- Carries the moving contact of a vacuum switch, and its current: 13.9 A, or 10 kA for 0.17 s.
- Datum, in mm: the bottle's lower outer face, z up, contacts shut.
- z = 82: floor of the contact's recess, 18 in diameter.
- z = 61: upper end of a steel bellows, 26 inside and 36 outside, to be brazed on vacuum-tight and screened from the arc. It must never be twisted.
- z = −4 to 30: plastic guide, bore 18.1.
- z = −7.5 to −4: sprung contact coil for a round stem of 18.
- z = −31 to −25: fixed hexagonal socket, 15 across flats.
- z = −42: end of the drive rod, with an M10 stud 20 long.
- Motion: 9 down to open, with up to 5.4 of overshoot. Contact force: 345 N.
- The bottle is brazed in a furnace.
- 600 a year.

Current, vacuum seal and drive all meet in this stem, so I turn it in one piece from oxygen-free copper, which suits furnace and vacuum. A separate flange would add a joint that could leak.

The shank is 17.9 mm in diameter, to slide in the guide, and 124 mm long. The flange is 38 mm across and 4 mm thick. The bellows is brazed under it, and it overhangs the bellows by 1 mm all round as a screen against the arc.

The lower 33.5 mm are milled to a hexagon, 14.85 mm across flats. In the 15 mm socket it can turn about 1° either way, and only then does the socket take the drive rod's torque; until then the bellows takes it. So the bottle must be fixed with the hexagon already turned against the socket the way the rod is screwed in, and the rod must not be unscrewed afterwards. The hexagon ends 1 mm below the contact coil, which therefore runs on the round. Fully open, it has 7.5 mm left before its shoulder meets the socket, against 5.4 mm of overshoot.

The M10 thread is 23 mm deep for the 20 mm stud. The sliding end is silvered after brazing, to keep its contact resistance low.

The model, in build123d:

```python
"""Moving stem."""

import math
from functools import cache
from build123d import *

PITCH = {3: 0.5, 4: 0.7, 5: 0.8, 6: 1, 8: 1.25, 9.525: 25.4 / 16, 10: 1.5, 12: 1.75, 12.7: 25.4 / 13, 16: 1.5, 20: 1.5}
BOTTLE_TOP = 335
BOTTLE_H = 165
BOTTLE_FOOT = BOTTLE_TOP - BOTTLE_H
STEM_THREAD = 23
END_CAP_T = 6
CONTACT_Z = 257
CONTACT_T = 5
STEM_D = 18
STEM_OUT = 42
BELLOWS_H = 55
STEM_FLATS = 15
STEM_FLATS_L = 33.5


def outline(points, plane=Plane.XY):
    """A closed sketch; a third number rounds that corner."""
    if sum(a[0] * b[1] - b[0] * a[1] for a, b in zip(points, points[1:] + points[:1])) < 0:
        points = points[::-1]
    corners = []
    for before, (x, y, *radius), after in zip(points[-1:] + points, points, points[1:] + points[:1]):
        p = Vector(x, y)
        a, b = ((Vector(*q[:2]) - p).normalized() for q in (before, after))
        if radius:
            r, half = radius[0], math.radians(a.get_angle(b)) / 2
            corners.append([p + a * (r / math.tan(half)), p + (a + b).normalized() * (r / math.sin(half) - r), p + b * (r / math.tan(half))])
        else:
            corners.append([p])
    edges = []
    for this, following in zip(corners, corners[1:] + corners[:1]):
        if len(this) == 3:
            edges.append(Edge.make_three_point_arc(*this))
        if (this[-1] - following[0]).length > 1e-6:
            edges.append(Edge.make_line(this[-1], following[0]))
    return plane * Face(Wire(edges))


def turned(profile, at=Location(), mode=Mode.ADD):
    """A body of revolution from (radius, height) corners."""
    revolve(at * outline(profile, Plane.XZ), Axis.Z.located(at), mode=mode)


def tapped_bore(d, mouth, end):
    """Corners of a blind tapped hole, from its mouth to the drill's point."""
    way, core = math.copysign(1, end - mouth), (d - PITCH[d]) / 2
    floor = end + way * 2 * PITCH[d]
    return [(d / 2, mouth), (d / 2, end), (core, end), (core, floor), (0, floor + way * 0.6 * core)]


def six_flats(flats, foot, high):
    """Mills a hexagon on the end of a round bar."""
    with BuildSketch(Plane.XY.offset(foot)) as waste:
        Circle(flats)
        RegularPolygon(flats / 2, 6, major_radius=False, mode=Mode.SUBTRACT)
    extrude(waste.sketch, high, mode=Mode.SUBTRACT)


STEM_R = STEM_D / 2 - 0.05
BELLOWS_Z = BOTTLE_FOOT + END_CAP_T


@cache
def make_moving_stem():
    """Its flange carries the bellows and screens it from the arc. The end that stands out is silvered once the bottle is brazed.
    The bottle's lower outer face, the brief's datum, is at z = 170 here."""
    tip, flange, foot = CONTACT_Z - CONTACT_T, BELLOWS_Z + BELLOWS_H, BOTTLE_FOOT - STEM_OUT
    with BuildPart() as stem:
        turned([(0, tip), (STEM_R - 0.5, tip), (STEM_R, tip - 0.5), (STEM_R, flange + 4, 2), (19, flange + 4, 2), (19, flange), (STEM_R, flange, 1),
                (STEM_R, foot), *tapped_bore(10, foot, foot + STEM_THREAD)])
        six_flats(STEM_FLATS - 0.15, foot, STEM_FLATS_L)
    return stem.part


result = make_moving_stem()
```
